This wheel takes the drive from the crank's worm in a music movement and passes it to the drum in one direction only. Distances are along its axis, from the fixed wall on its outer side.

- Worm: single start, right hand, 1 mm lead, 20° flanks; 2.8 mm over the crests, 1.7 mm core. Its axis crosses at 1.3 mm, 5.7 mm from the wheel's axis.
- 28 worm turns make one wheel turn.
- It runs on a 2 mm steel pin, between the wall and an acetal thrust face, 3.8 mm across, at 4.2 mm.
- The drum's acetal ratchet has 24 saw teeth, between diameters of 10.6 and 15.4 mm. Tips are at 4.5 mm, roots at 5.2 mm.
- Forward, which is counter-clockwise seen from the wall, it carries 13 N mm, twice the drum's fullest chord. Backward it slips, clicking.
- Posts limit its radius to 8.5 mm.
- Indoor air, light grease; 500,000 a year.

Gear, hub and pawls can be one moulding if the plastic bends well and runs on acetal. PA6 does both.

The gear has 28 straight teeth of module 0.318. They are thinned to 0.46 mm at the pitch line, because the worm's thread crosses them at an angle. The bore is 2.1 mm, and the hub spans the gap between wall and thrust face with 0.03 mm at each end.

A 15.4 mm disc, 0.65 mm thick, lies clear of the worm shaft. Two slots free curved arms 1.6 mm wide, each about 7.2 mm long up to its pawl's edge. The pawls drop 0.5 mm behind the ratchet's teeth. To click back, an arm bends by the same 0.5 mm, a strain of 3 x 0.65 x 0.5 / (2 x 7.2²), or 0.9%.

A ring-shaped hollow between hub and teeth keeps the walls near 1 mm, so that the teeth don't sink as they cool.

The model, in FreeCAD:

```python
"""Worm wheel. The pawl disc lies on z = 0, with the gear above and the pawls below.

The wall from which the brief measures lies at z = 4.18, and z runs toward it.
"""

from math import acos, cos, degrees, pi, radians, sin, tan

import FreeCAD as App
import Part
from FreeCAD import Vector

WHEEL_PLAY = 0.1
DRAFT = 1
BLEND_R = 0.4
MARK_H = 0.1
LEAD = 1
PRESSURE_ANGLE = 20
WHEEL_TEETH, MODULE, WHEEL_ANGLE = 28, LEAD / pi, 45
WHEEL_TOOTH_T, ADDENDUM = 0.46, 0.27  # straight stub teeth, thinned to clear the worm's lead
HUB_Y, GEAR_Y, DISC_Y, DISC_T, HUB_D, FLANGE_D = -1.25, -0.8, 2.9, 0.65, 3.8, 15.4
GEAR_WALL, GEAR_MARK_R, GEAR_MARK_D, GEAR_MARK_ANGLE = 1, 3, 0.9, 64
ARM_W, ARM_SLOT_W, ARM_ROOT, ARM_TIP, ARM_GAP_END = 1.6, 1, -30, 30, 57  # widths, then angles round the disc
PAWL_H = 0.8
PAWL_L = 1.3
PIN_D = 2


def lean(height):
    return height * tan(radians(DRAFT))


def polar(r, angle):
    return Vector(r * cos(radians(angle)), r * sin(radians(angle)), 0)


def turn(body, angle):
    """The body turned about z."""
    return body.rotated(Vector(0, 0, 0), Vector(0, 0, 1), angle)


def prism(curves, height):
    """The closed outline of curves, extruded along z."""
    outline = Part.Wire([curve.toShape() for curve in curves])
    return Part.Face(outline).extrude(Vector(0, 0, height))


def wheel_tooth(height):
    pitch_r = MODULE * WHEEL_TEETH / 2
    base_r, tip_r, foot_r = pitch_r * cos(radians(PRESSURE_ANGLE)), pitch_r + ADDENDUM, pitch_r - 2 * MODULE

    def involute(r):
        return degrees(tan(acos(base_r / r)) - acos(base_r / r))

    flank = [polar(r, degrees(WHEEL_TOOTH_T / 2 / pitch_r) + involute(pitch_r) - involute(r)) for r in (base_r, pitch_r, tip_r)]
    other = [Vector(p.x, -p.y, 0) for p in flank]
    foot_a, foot_b = Vector(foot_r, other[0].y, 0), Vector(foot_r, flank[0].y, 0)
    return prism(
        [
            Part.LineSegment(foot_a, foot_b),
            Part.LineSegment(foot_b, flank[0]),
            Part.Arc(*flank),
            Part.LineSegment(flank[2], other[2]),
            Part.Arc(other[2], other[1], other[0]),
            Part.LineSegment(other[0], foot_a),
        ],
        height,
    )


def wheel_core():
    """The ring-shaped hollow behind the gear"""
    inner, outer, depth = HUB_D / 2, MODULE * WHEEL_TEETH / 2 - MODULE - GEAR_WALL, DISC_Y - GEAR_Y - GEAR_WALL
    ring = Part.makeCone(outer, outer - 2 * lean(depth), depth).cut(
        Part.makeCone(inner, inner + 2 * lean(depth), depth)
    )
    return ring.makeFillet(BLEND_R, [e for e in ring.Edges if e.BoundBox.ZMin > depth / 2])


def ramp(inner, outer, length, height):
    """A saw tooth under a face, with its steep side on the x axis."""
    outline = Part.makePolygon(
        [Vector(inner, 0, 0), Vector(inner, -length, 0), Vector(inner, 0, -height), Vector(inner, 0, 0)]
    )
    return Part.Face(outline).extrude(Vector(outer - inner, 0, 0))


rim = FLANGE_D / 2
slot_r = rim - ARM_W - ARM_SLOT_W / 2
slot_in, slot_out = slot_r - ARM_SLOT_W / 2, slot_r + ARM_SLOT_W / 2
slot_end = ARM_TIP + 10
slot_mid = (ARM_ROOT + slot_end) / 2
end_cap = polar(slot_r, slot_end) + polar(ARM_SLOT_W / 2, slot_end + 90)
root_cap = polar(slot_r, ARM_ROOT) + polar(ARM_SLOT_W / 2, ARM_ROOT - 90)
slot = prism(
    [
        Part.Arc(polar(slot_in, ARM_ROOT), polar(slot_in, slot_mid), polar(slot_in, slot_end)),
        Part.Arc(polar(slot_in, slot_end), end_cap, polar(slot_out, slot_end)),
        Part.Arc(polar(slot_out, slot_end), polar(slot_out, slot_mid), polar(slot_out, ARM_ROOT)),
        Part.Arc(polar(slot_out, ARM_ROOT), root_cap, polar(slot_in, ARM_ROOT)),
    ],
    DISC_T,
)
gap_points = [polar(slot_r, ARM_TIP), polar(rim + 1, ARM_TIP), polar(rim + 1, ARM_GAP_END), polar(slot_r, ARM_TIP + 14)]
gap = Part.Face(Part.makePolygon(gap_points + gap_points[:1])).extrude(Vector(0, 0, DISC_T))

wheel = Part.makeCylinder(rim, DISC_T)
for angle in (0, 180):  # two slots free the spring arms
    wheel = wheel.cut(turn(slot, angle)).cut(turn(gap, angle))

gear_h = DISC_Y - GEAR_Y
gear = Part.makeCylinder(MODULE * (WHEEL_TEETH / 2 - 1.25), gear_h)
tooth = wheel_tooth(gear_h)
# a tooth stands under the worm
teeth = [turn(tooth, 90 - WHEEL_ANGLE + i * 360 / WHEEL_TEETH) for i in range(WHEEL_TEETH)]
gear = gear.multiFuse(teeth).removeSplitter()

marks = [  # ejector marks
    Part.makeCylinder(GEAR_MARK_D / 2, MARK_H, polar(GEAR_MARK_R, GEAR_MARK_ANGLE + angle) + Vector(0, 0, gear_h))
    for angle in (0, 180)
]
hub = Part.makeCylinder(HUB_D / 2, DISC_Y - HUB_Y)
bore = Part.makeCylinder((PIN_D + WHEEL_PLAY) / 2, DISC_Y - HUB_Y)
wheel = wheel.fuse(gear).multiFuse(marks + [hub]).removeSplitter()
wheel = wheel.cut(bore).cut(wheel_core())

pawl = ramp(rim - ARM_W + 0.1, rim - 0.2, PAWL_L, PAWL_H)
for angle in (ARM_TIP, ARM_TIP + 180):
    wheel = wheel.fuse(turn(pawl, angle))

result = wheel.removeSplitter()
Part.show(result)
```
